Design the body of an RJ45 socket. Datum: jack centre on the board, z toward the plug.

The IEC 60603-7 plug opening is 11.9 × 6.8 at y = 0.9; the front is at z = 16.5, the latch catches 2.4 behind it. A steel plate's back lies at z = 13, its opening 16.9 wide in y. Behind it 20.0 is free. In front of it, from z = 14.5 to 16.5, a bezel opens 16.3 in y and, round a row of six jacks, 91.9 in x. Jacks repeat every 15.3 in x.

Inside sits a contact carrier, 12 × 16.6 × 2.5, its two -y corners cut by 1.3. Barbs 3.2 long stand 0.45 proud of both y faces, flat undersides at z = 1.4.

Its eight springs, pitch 1.02, are 0.55 wide and 0.4 thick. On their middle lines, they rise at y = 6.6 to z = 13.5, then slope back to tips near y = 1.9, z = 5.2. Every other one leaves the carrier at y = 4.6 and jogs back to 6.6 between about z = 3.5 and 6.3. Free, they slope about 23 degrees; hold them at 20.

Loads: 75 N cord pull, 30 N push. Wave soldered, V-0, 360,000 a year, no slides.

Solder heat and thin walls point to PBT-GF30 V0. Without slides, everything must open either to the front or to the board: the cavity side forms the plug's room and keyway, and one core from behind forms the catches, the spring combs and the carrier's room.

Shoulders 19.4 mm wide end at z = 12.8, 0.2 mm behind the plate, and lap its opening by 1.1 mm a side. The 75 N pull bears there on about 25 mm², some 3 MPa, which keeps most of it off the solder joints. A push goes from two ledges, 8.6 mm behind the front, down to the board.

Comb slots of 0.65 mm part the springs at back, knee and tip. They flare to 0.9 mm toward the board so that the housing finds the springs as it goes on. The last comb ends in a sloping bar that holds the tips at 20 degrees.

Two straps between slits spring over the carrier's barbs, and cut corners stop it going in backwards.

The model, in FreeCAD:

```python
"""Jack housing."""

from math import cos, radians, sin, tan
import FreeCAD as App
import Part
from FreeCAD import Vector

DRAFT, FINE_DRAFT = 0.75, 0.5
BRACKET_H = 38.5
PLATE_T = 1.5
BEZEL_T = 2
PLUG_W, PLUG_H, LATCH_W, KEY_W, CATCH, PLUG_DEPTH, PIN_PITCH = 11.9, 6.8, 6.3, 4.06, 2.4, 8.6, 1.02
PLUG_Y, LATCH_Y, KEY_Y = 0.9, -4.3, -6.7
JACK_W, JACK_FACE_W, JACK_H, MOUTH_BEVEL = 15.1, 16.3, 16.5, 0.7
JACK_BODY_W, JACK_PLAY = 19.4, 0.2  # a pulled jack's shoulders bear behind the plate
ROOM_L, ROOM_W, UPPER_ROOM_W = 12.2, 16.8, 13.8
BAY_L, BAY_Y, GUIDE_T, LEDGE_T = 8.6, 7.15, 1.4, 2  # the springs' bay, the plug's guides and its stop
NOSE_Y, BAY_TOP = 0.4, 13.9
COMB_SLOT, COMB_H, TIP_COMB_H, COMB_MOUTH, COMB_LEAD = 0.65, 0.8, 0.9, 0.9, 0.4  # ribs part the springs at back, knee and tip
DECK_T = 2.5
DECK_KEY = 1.3
BARB_L = 3.2
BARB_Z = 1.4
BARB_PLAY = 0.15
STRAP_H, STRAP_SLIT = 9.5, 1.1  # sprung straps that catch the carrier's barbs
STRIP_T = 0.4
SPRING_R = 0.8
SPRING_SLOPE = 20
SPRING_TOP, TIP_Z = 13.5, 5.2
OUTER_ROW = 6.6
INNER_ROW = 4.6
PLATE_TOP = BRACKET_H + PLATE_T
BOARD_TOP = PLATE_TOP + BEZEL_T - JACK_H
FRAME_H = BRACKET_H - BOARD_TOP
SHOULDER = FRAME_H - JACK_PLAY
CATCH_Z, STOP_Z = JACK_H - CATCH, JACK_H - PLUG_DEPTH
ROOM_H = STOP_Z - LEDGE_T
KNEE_R = SPRING_R + STRIP_T / 2
KNEE_Y, KNEE_Z = OUTER_ROW - KNEE_R, SPRING_TOP - KNEE_R
WIPER_Y, WIPER_Z = KNEE_Y - KNEE_R * cos(radians(SPRING_SLOPE)), KNEE_Z + KNEE_R * sin(radians(SPRING_SLOPE))
TIP_Y = WIPER_Y - (WIPER_Z - TIP_Z) * tan(radians(SPRING_SLOPE))


def row(count, pitch):
    return [(i - (count - 1) / 2) * pitch for i in range(count)]


def corners(x, y):
    return [(i * x, j * y) for i in (-1, 1) for j in (-1, 1)]


PINS = [(x, OUTER_ROW if i % 2 else INNER_ROW) for i, x in enumerate(row(8, PIN_PITCH))]  # pins 1 to 8


def lean(height, angle=DRAFT):
    return height * tan(radians(angle))


def both_sides(half):
    return half + [(-x, z) for x, z in half[::-1]]


def keyed(length, width):
    """Corners of the carrier, and of its room in the housing."""
    return both_sides([(length / 2 - DECK_KEY, -width / 2), (length / 2, DECK_KEY - width / 2), (length / 2, width / 2)])


def rect(length, width, x=0, y=0):
    """Corners of a rectangle about (x, y), counterclockwise."""
    return [(x + i * length / 2, y + j * width / 2) for i, j in ((-1, -1), (1, -1), (1, 1), (-1, 1))]


def polygon(points):
    return Part.makePolygon(points + points[:1])


def tapered(outline, height, z=0):
    """A prism that narrows upward from a convex, counterclockwise outline."""
    base = [Vector(x, y, z) for x, y in outline]
    inset = lean(height, FINE_DRAFT)
    top = []
    for i, corner in enumerate(base):
        a = (corner - base[i - 1]).normalize()
        b = (base[(i + 1) % len(base)] - corner).normalize()
        top.append(corner + (b - a) * (inset / a.cross(b).z) + Vector(0, 0, height))
    sides = [[base[i - 1], base[i], top[i], top[i - 1]] for i in range(len(base))]
    faces = [Part.Face(polygon(points)) for points in [base[::-1], top] + sides]
    return Part.makeSolid(Part.makeShell(faces))


def comb_slots(y0, y1, z0, z1):
    """A slot for each spring, which flares toward the board."""
    side = [(COMB_MOUTH / 2, z0), (COMB_SLOT / 2 + lean(z1 - z0 - COMB_LEAD, FINE_DRAFT), z0 + COMB_LEAD), (COMB_SLOT / 2, z1)]
    slots = []
    for pin_x, _ in PINS:
        profile = polygon([Vector(pin_x + x, y0, z) for x, z in both_sides(side)])
        slots.append(Part.Face(profile).extrude(Vector(0, y1 - y0, 0)))
    return Part.makeCompound(slots)


def behind_bar(gap, back):
    """The space in the plug's stop from a sloping bar, or a gap behind it, to the back."""
    slope = radians(SPRING_SLOPE)
    low, high = [TIP_Y + (z - TIP_Z) * tan(slope) + (gap - STRIP_T / 2) / cos(slope) for z in (ROOM_H, STOP_Z)]
    profile = [(low, ROOM_H), (back, ROOM_H), (back, STOP_Z), (high, STOP_Z)]
    return Part.Face(polygon([Vector(-BAY_L / 2, y, z) for y, z in profile])).extrude(Vector(BAY_L, 0, 0))


def jack_core():
    """The hollow that opens toward the board."""
    bay_front, bay_back, bay_roof = WIPER_Y - 1, BAY_Y - COMB_H, BAY_TOP - COMB_H
    # the comb in the plug's stop: its slots end on a sloping bar, which preloads the springs as the housing goes on
    tip_slots = comb_slots(NOSE_Y, bay_back, ROOM_H, STOP_Z).common(behind_bar(0, bay_back))
    core = behind_bar(TIP_COMB_H, bay_back)
    parts = [tip_slots]
    # the carrier's room; its corners stop the carrier
    parts.append(tapered(keyed(ROOM_L, ROOM_W), DECK_T))
    parts.append(tapered(rect(ROOM_L, UPPER_ROOM_W), ROOM_H))
    # the way for the plug's nose, the room behind the catches, and the springs' bay
    for length, y0, y1, top in ((LATCH_W, KEY_Y, NOSE_Y, CATCH_Z), (PLUG_W, KEY_Y, PLUG_Y - PLUG_H / 2 - GUIDE_T, CATCH_Z),
                                (BAY_L, bay_front, bay_back, bay_roof)):
        grow = 2 * lean(top - ROOM_H, FINE_DRAFT)
        parts.append(tapered(rect(length + grow, y1 - y0 + grow, 0, (y0 + y1) / 2), top - ROOM_H, ROOM_H))
    # the comb that runs up the bay's back and over its roof
    parts.append(comb_slots(bay_back, BAY_Y, STRAP_H, BAY_TOP))
    parts.append(comb_slots(bay_front, bay_back, bay_roof, BAY_TOP))
    # a pocket behind each strap and a slit on either side of it
    for length, places in ((BAY_L, [(0, y) for y in row(2, ROOM_W - 3)]), (STRAP_SLIT, corners((BAY_L - STRAP_SLIT) / 2, ROOM_W / 2))):
        for x, y in places:
            parts.append(tapered(rect(length, 3, x, y), STRAP_H))
    for part in parts:
        core = core.fuse(part).removeSplitter()
    return core


def plug_room():
    """The room for the plug's body, at its standard size half way down to the stop."""
    grow = lean(PLUG_DEPTH, FINE_DRAFT)
    bottom = [Vector(x, y, STOP_Z) for x, y in rect(PLUG_W - grow, PLUG_H - grow, 0, PLUG_Y)]
    top = [Vector(x, y, JACK_H) for x, y in rect(PLUG_W + grow, PLUG_H + grow, 0, PLUG_Y)]
    return Part.makeLoft([polygon(bottom), polygon(top)], True)


# shoulders, with a channel down to the ledge for each barb
housing = tapered(rect(JACK_W, JACK_BODY_W), SHOULDER)
channel_x, channel_z = BARB_L / 2 + BARB_PLAY, BARB_Z - BARB_PLAY
channel = both_sides([(channel_x - lean(SHOULDER, FINE_DRAFT), channel_z), (channel_x, channel_z + SHOULDER)])
housing = housing.cut(
    Part.Face(polygon([Vector(x, -JACK_BODY_W, z) for x, z in channel])).extrude(Vector(0, 2 * JACK_BODY_W, 0))
)
housing = housing.fuse(tapered(rect(JACK_W, JACK_FACE_W), JACK_H)).removeSplitter()
# from the front: the plug's room, bevelled above the springs, and the stepped keyway
housing = housing.cut(plug_room())
mouth = Vector(0, PLUG_Y + PLUG_H / 2, JACK_H)
mouth_edge = min(housing.Edges, key=lambda edge: edge.CenterOfMass.distanceToPoint(mouth))
housing = housing.makeChamfer(MOUTH_BEVEL, [mouth_edge])
for length, y0 in ((LATCH_W, LATCH_Y), (KEY_W, KEY_Y)):
    housing = housing.cut(Part.makeBox(length, PLUG_Y - y0, CATCH, Vector(-length / 2, y0, CATCH_Z)))
housing = housing.cut(jack_core()).removeSplitter()

result = housing
Part.show(result)
```
